We need a lid for the electronics end of the arm's large joints; 9,000 a year. It covers a 48 V drive board and must keep out dust and splashes (IP54), take knocks and come off for service.

Datum: the joint's axis is z, and x points to the side port. The housing's rim is a Ø116 cylinder cut by a plane that crosses the axis at z 37.5 and rises 22.3° toward x. A foam strip, 3 mm thick and 3 mm wide, lies on the rim and wants about a third of squeeze.

Four hexagon posts, 5.5 mm across flats with M3 threads, stand at radius 50.5. Those at ±45° end at z 55.1, those at ±135° at z 41.1. M3 × 5 button-head sealing screws, 5.7 mm across and with an O-ring let into the head, go into them. Inside, wires rise to z 50 near the axis, and a plate's corners reach radius 53.8 at z 33.6 to 35.1.

The live board below calls for a flame-retardant plastic, and 9,000 a year pays for a mould: PC-ABS V0 with walls of about 2 mm.

The posts set the height. Four bosses land on them, so tightening the screws cannot crush the foam. The gap left is 2.2 mm along the axis, or 2.2 × cos 22.3° = 2.04 mm square to the rim: 32% of squeeze. The strip's outer edge lies 0.2 mm inside the rim's, so the lid's 2 mm wall presses the outer 1.8 mm of its width; the other 1.2 mm stays free. Each boss has a 2 mm floor, which leaves 3 mm of an M3 × 5 screw in the thread. The O-ring in the screw's head seals on that floor; a plain screw would let splashes in. The recesses above are 6.2 mm wide at the floor and open outward, so they release from the mould.

The crown rises toward the port at 12°, because the posts are 14 mm taller there. On the axis the inside stands at z 56.5, clear of the wires. A bead 1.3 mm proud stiffens the edge, and its skirt laps the rim by 0.6 mm with 0.25 mm of play a side, which centres the cap and shields the foam.

The model, in CadQuery:

```python
"""Large cap."""

import math
import cadquery as cq

DRAFT = 1.5
CAP_WALL = 2
BEAD, BEAD_HEIGHT, SKIRT = 1.3, 3.4, 0.6
GASKET = 2.2
PILLAR_Z, PLATE_T = 9, 2
SHORT_POST = 6
LONG_POST = 15
TALL_POST = 20
BOARD_T, COVER_T = 1.6, 1.5
PLATE_Z = PILLAR_Z + PLATE_T
BOARD_Z = PLATE_Z + SHORT_POST
COVER_Z = BOARD_Z + BOARD_T + LONG_POST


class Large:
    """Base, shoulder and elbow."""
    r = 58
    rim, rim_slant = 37.5, 22.3
    top, top_slant = 58.5, 12
    crown = ((0, 0), (0.28, 0.9), (0.54, 2), (0.76, 3.6), (0.9, 6), (0.975, 9.5), (1, 13.5))  # share of the height, inset
    posts, post_r = (45, 135, 225, 315), 50.5


def polar(r, degrees):
    """The point at radius r and that angle."""
    return r * math.cos(math.radians(degrees)), r * math.sin(math.radians(degrees))


def oval(r, z, slant):
    """Where a plane through the axis at z, rising toward the port, cuts a cylinder of radius r."""
    c, s = math.cos(math.radians(slant)), math.sin(math.radians(slant))
    return cq.Wire.makeEllipse(r / c, r, cq.Vector(0, 0, z), cq.Vector(-s, 0, c), cq.Vector(c, 0, s))


def top_post(angle):
    """Length of the standoff on the cover plate: the large cap is higher on its port side."""
    return TALL_POST if polar(1, angle)[0] > 0 else SHORT_POST


def cap_boss_z(angle):
    return COVER_Z + COVER_T + top_post(angle)


def cap_screw_z(angle):
    return cap_boss_z(angle) + CAP_WALL


def cap_sections(j, wall):
    low, high = j.rim + (GASKET if wall else BEAD_HEIGHT), j.top - wall
    return [oval(j.r - inset - wall * (1 - share ** 8 / 2), low + share * (high - low), j.rim_slant + share * (j.top_slant - j.rim_slant))
            for share, inset in j.crown]


def cap_skin(j):
    """The cap's outside: crown, rim bead and screw recesses."""
    bead = [oval(j.r + out, j.rim + z, j.rim_slant) for out, z in ((BEAD, -SKIRT), (BEAD - 0.15, BEAD_HEIGHT - 0.8), (BEAD - 0.8, BEAD_HEIGHT))]
    skin = cq.Workplane(obj=cq.Solid.makeLoft(cap_sections(j, 0))).union(cq.Solid.makeLoft(bead, True))
    for a in j.posts:
        skin = skin.cut(cq.Solid.makeCone(3.1, 3.7, 20, cq.Vector(*polar(j.post_r, a), cap_screw_z(a))))
    return skin


def cap_room(j):
    """The cap's inside, with the seat for the gasket and the bosses that stand on the standoffs."""
    room = cq.Workplane(obj=cq.Solid.makeLoft(cap_sections(j, CAP_WALL)))
    for a in j.posts:
        boss = (
            cq.Workplane("XY", origin=(0, 0, cap_boss_z(a)))
            .transformed(rotate=(0, 0, a))
            .center(j.post_r + 5, 0)
            .slot2D(10 + 9.4, 9.4)
            .extrude(22, taper=-DRAFT)
        )
        room = room.cut(boss)
    room = room.union(cq.Solid.makeLoft([oval(j.r + 0.25, j.rim - SKIRT, j.rim_slant), oval(j.r + 0.2, j.rim + GASKET, j.rim_slant)]))
    for a in j.posts:
        x, y = polar(j.post_r, a)
        z = cap_boss_z(a)
        room = (
            room
            .union(cq.Solid.makeCone(1.8, 1.7, CAP_WALL, cq.Vector(x, y, z)))
            .union(cq.Solid.makeCone(3.7, 3.4, 8, cq.Vector(x, y, z - 8)))
        )
    return room


result = cap_skin(Large).cut(cap_room(Large))
```
